- Turns the axial stroke of a gripper's piston rod into the radial stroke of one jaw. Datum: the pivot axis, at mid-stroke.
- Pivot: a fixed hardened pin, 5.004 to 5.012 mm, across a pocket 6.2 mm wide.
- Rod: its axis lies 18.5 mm inward. A 5 mm groove, level with the pivot, travels 2.55 mm each way. The groove's neck is 5.4 mm across; its driving faces are flat from 3.2 to 4.6 mm off the rod's axis.
- Jaw: a 5 mm cross slot, centred 3 mm outward, must travel 2 mm each way. Its flanks are straight from 10.3 to 14.4 mm above the pivot.
- Assembly: the lever must drop 3.8 mm below its working place, over a floor 8.5 mm under the pivot.
- Load: 424 N at the groove if this jaw alone is blocked.
- Greased. 1,500 a year.

The tail must press on the flat of the groove and stay off the neck. An arm of 14.6 mm puts its centre 3.9 to 4.1 mm from the rod's axis. The jaw arm follows from the two strokes: 14.6 × 4 / 5.1 = 11.45 mm. Both ends are round, 4.92 mm across, so they roll and slide in their 5 mm slots as the lever swings 10° each way. The tail's tip is cut flat to clear the neck.

The arms taper from 7 mm at the pivot to 2.4 mm at the ends' centres. Bending from 424 N then stays near 140 MPa along the tail arm. The hub is 8.5 mm across; dropped by 3.8 mm it reaches 8.05 mm, inside the 8.5 mm available.

A flat outline suits laser cutting from 42CrMo4 plate, 6 mm thick when finished. Bore and round ends are machined in one set-up, which fixes the arm lengths. After hardening, the bore is ground to 5.04 mm.

CAD program (CadQuery, mm):

```python
"""Lever. Lies flat about its bore. At mid-stroke X points outward and Y toward the jaw"""

from math import asin, cos, degrees, radians
import cadquery as cq

STROKE, JAW_STROKE = 5.1, 4  # of the piston and of each jaw
BREAK = 0.3  # small chamfers
PIN_D = 5
PIN_AT = 18.5
KEY_AT = 23.5
DRIVE_SLOT = 5
ARM = 14.6  # from the pin to the middle of its tail
JAW_ARM = ARM * JAW_STROKE / STROKE
LEVER_THICK, HUB_D, ARM_ROOT, ARM_NECK, LEVER_FILLET = 6, 8.5, 7, 2.4, 1.8
LEVER_END = DRIVE_SLOT - 0.08  # milled, then hardened and not ground
TAIL_TIP, TAIL_CORNER = 0.9, 0.4  # the round tail is cut off so far past its middle, clear of the rod's neck
LEVER_BORE = PIN_D + 0.04  # runs on the bought pin
SWING = degrees(asin(STROKE / 2 / ARM))  # to each side of mid-stroke
HEAD_LEAN = (KEY_AT - JAW_STROKE / 2 - PIN_AT) / cos(radians(SWING))  # centres the head in the jaw's slot at both ends of the stroke
end_stock = 0.0

lever = cq.Workplane(cq.Plane((0, 0, 0), (-1, 0, 0), (0, 0, 1))).circle(HUB_D / 2).extrude(LEVER_THICK / 2, both=True)
for end in (cq.Vector(-ARM, 0, 0), cq.Vector(HEAD_LEAN, JAW_ARM, 0)):
    # each arm is drawn from its end, with x toward the hub
    plane = cq.Plane(end, end * -1, (0, 0, 1))
    arm = (
        cq.Workplane(plane)
        .polyline([
            (0, -ARM_NECK / 2),
            (end.Length, -ARM_ROOT / 2),
            (end.Length, ARM_ROOT / 2),
            (0, ARM_NECK / 2),
        ])
        .close()
        .extrude(LEVER_THICK / 2, both=True)
    )
    tip = cq.Workplane(plane).circle(LEVER_END / 2 + end_stock).extrude(LEVER_THICK / 2, both=True)
    lever = lever.union(arm).union(tip)
lever = lever.edges("|Z").fillet(LEVER_FILLET)

tail_cut = cq.Workplane("XY").box(ARM, ARM, 2 * LEVER_THICK).translate((-ARM - TAIL_TIP - end_stock - ARM / 2, 0, 0))
lever = lever.cut(tail_cut).faces("<X").edges("|Z").fillet(TAIL_CORNER + end_stock)

bore = cq.Workplane("XY").circle(LEVER_BORE / 2).extrude(LEVER_THICK, both=True)
lever = lever.cut(bore)
around_bore = cq.selectors.BoxSelector(
    (-LEVER_BORE / 2 - 0.4, -LEVER_BORE / 2 - 0.4, -LEVER_THICK),
    (LEVER_BORE / 2 + 0.4, LEVER_BORE / 2 + 0.4, LEVER_THICK),
    boundingbox=True,
)
lever = lever.faces("|Z").edges(around_bore).chamfer(BREAK)

result = lever
```
